In a 1 mL glass syringe of 4.61 mm bore, a rod joins a PTFE piston to a steel button; 2,400 are needed a year. The button has a Ø2.5 hole, 6 mm deep, and its top lies 79.2 mm below the piston's open end. The piston is a cap of Ø4.55 with a cavity 7.5 mm deep, Ø3.1 at the closed end. Its skirt can be closed warm on to whatever form the rod has, and it must not creep loose. Its one sealing land, 5.5 to 6.5 mm from the open end, needs a springy backing, for which a 1.5 × 1 mm O-ring is stocked. The rod pushes with 11 N and pulls with 10 N, and passes a Ø5 hole in the barrel's guard.

PTFE creeps under a thread, so the piston is trapped between a Ø4 shoulder and two Ø3.6 barbs on a Ø3.1 stem. Shoulder and barbs each bear on about 5 mm², so 11 N presses with 2.2 MPa.

Beyond the barbs, a groove of Ø1.6 root, 1.4 mm wide, puts the O-ring under the sealing land. In the Ø3.1 cavity its 1 mm cord has 0.75 mm of height, a squeeze of a quarter. The nose ends 7.4 mm in, just clear of the cavity's end.

A Ø3 shank in 304 stainless buckles only at about 1,200 N. It is too slender for a plain lathe, but a sliding-head lathe, whose guide bush holds the Ø4 bar beside the tool, turns the whole rod in one clamping, nose first. At the other end a Ø2.52 spigot, 5 mm long, is pressed into the button.

The model, in build123d:

```python
"""Plunger rod. z = 0 is the button's top; the piston's open end lies at z = 79.2."""

from build123d import *

BELOW_HOME = 14
LEAD_IN = 0.3
RING_GROOVE_W = 1.4
MANIFOLD_Z = 207
CARRIAGE_Z = 84
BAR_H = 11
SOCKET_DEPTH = 9.5
BOND_L = 7
CAP_L = 13
CAP_GAP = 0.8
SEAL_PLUG_L = 3
PISTON_L = 8.5
DEAD_GAP = 1.5  # left above the piston at the top of its stroke
PLUNGER_D, SPIGOT_D, SPIGOT_L = 3, 2.52, 5  # the spigot is pressed into the button
STUD_D, STUD_SHOULDER_D, STUD_SHOULDER_T, STUD_ROOT_L = 3.1, 4, 0.6, 0.6
BARB_D, BARB_AT, BARB_FLAT, BARB_RAMP = 3.6, (1.9, 3.5), 0.4, 0.8
GLAND_D = 1.6
GLAND_AT = 5.3
STUD_L = 7.4
STUD_NOSE_D = 2.4
BUTTON_L = 8.5
CAP_Z = MANIFOLD_Z - CAP_GAP  # as tightened; the gap is left for tightening again
SEAL_Z = CAP_Z - CAP_L + BOND_L - SEAL_PLUG_L
PISTON_Z = SEAL_Z - DEAD_GAP - BELOW_HOME - PISTON_L
BUTTON_Z = CARRIAGE_Z + BAR_H - SOCKET_DEPTH
PLUNGER_L = PISTON_Z - BUTTON_Z - BUTTON_L


def rod_profile(d, z0, z1, edge):
    return [(d / 2 - edge, z0), (d / 2, z0 + edge), (d / 2, z1 - edge), (d / 2 - edge, z1)]


def barbed():
    """The rod's tip, on which the piston is closed, from the shoulder on: a cone and the barbs."""
    root, crest = STUD_D / 2, BARB_D / 2
    tooth = [(root, 0), (crest, 0), (crest, BARB_FLAT), (root, BARB_FLAT + BARB_RAMP)]
    return [(crest, 0), (root, STUD_ROOT_L), *((r, at + z) for at in BARB_AT for r, z in tooth)]


STUD_PROFILE = [(r, PLUNGER_L + z) for r, z in (*barbed(), (STUD_D / 2, GLAND_AT), (STUD_NOSE_D / 2, GLAND_AT), *rod_profile(STUD_NOSE_D, 0, STUD_L, 0.2)[2:])]
SHANK_L = PLUNGER_L - STUD_SHOULDER_T
PLUNGER_PROFILE = [(SPIGOT_D / 2 - LEAD_IN, -SPIGOT_L), (SPIGOT_D / 2, LEAD_IN - SPIGOT_L), (SPIGOT_D / 2, 0), (PLUNGER_D / 2, 0), (PLUNGER_D / 2, SHANK_L),
                   (STUD_SHOULDER_D / 2, SHANK_L), (STUD_SHOULDER_D / 2, PLUNGER_L), *STUD_PROFILE]


def half_section(profile, bore=0):
    """The sketch of a turned piece from its outer profile (radius, z), to be revolved about z."""
    with BuildSketch(Plane.XZ) as sketch:
        Polygon((bore / 2, profile[0][1]), *profile, (bore / 2, profile[-1][1]), align=None)
    return sketch.sketch


def ring_groove(root_d, outer_d, z, width):
    with BuildSketch(Plane.XZ) as sketch:
        with Locations((root_d / 2, z)):
            Rectangle((outer_d - root_d) / 2 + 1, width, align=Align.MIN)
    return sketch.sketch


with BuildPart() as rod:
    revolve(half_section(PLUNGER_PROFILE))
    revolve(ring_groove(GLAND_D, STUD_D, PLUNGER_L + GLAND_AT, RING_GROOVE_W), mode=Mode.SUBTRACT)

result = rod.part
```
